An operator's panel hangs from a swivelling arm by the top of its sheet-metal housing. The top is 2 mm steel, too thin to hold screws. This part takes the screws from inside.

- The arm ends in a round flange, 130 mm across and 8 thick, on top of the sheet.
- Four M5 x 20 screws come down through flange and sheet, evenly spaced on a 112 mm circle.
- Cables pass through a 44 mm hole in the middle.
- The part is welded under the sheet. The housing is 160 deep inside.
- Load: the panel's 30 kg, centred about 105 mm in front of the flange's centre, plus 300 N from someone leaning on its desk, 405 mm in front of it.
- Indoors, damp air.
- 100 a year.

Leaning on the desk makes 300 x 0.405 = 122 N m, and the panel's own weight adds 294 x 0.105 = 31. Across the 112 circle that pulls one screw with about 1.4 kN, and its share of the direct load brings it to 1.5 kN. In 2 mm of sheet an M5 thread would have two and a half turns.

A ring of 8 mm S235 gives 1.6 diameters of thread. The screws have 10 left below flange and sheet, so they pass right through it. At 134 across, the ring is slightly wider than the flange above, so the sheet is clamped between two stiff faces, and 8.5 of metal remains outside each thread.

It is laser-cut with its 44 cable hole. The four threads are drilled and tapped in a jig after welding, so heat cannot pull them off their circle.

CAD program (CadQuery, mm):

```python
"""Pendant boss. Lies under the pendant's top, and takes the screws that it hangs by."""

import cadquery as cq

PENDANT_PCD, PENDANT_BOSS, PENDANT_BOSS_T, PENDANT_PORT = 112, 134, 8, 44

boss = (
    cq.Workplane("XY")
    .circle(PENDANT_BOSS / 2)
    .circle(PENDANT_PORT / 2)
    .polarArray(PENDANT_PCD / 2, 0, 360, 4)
    .circle(5 / 2)
    .extrude(-PENDANT_BOSS_T)
)

result = boss
```
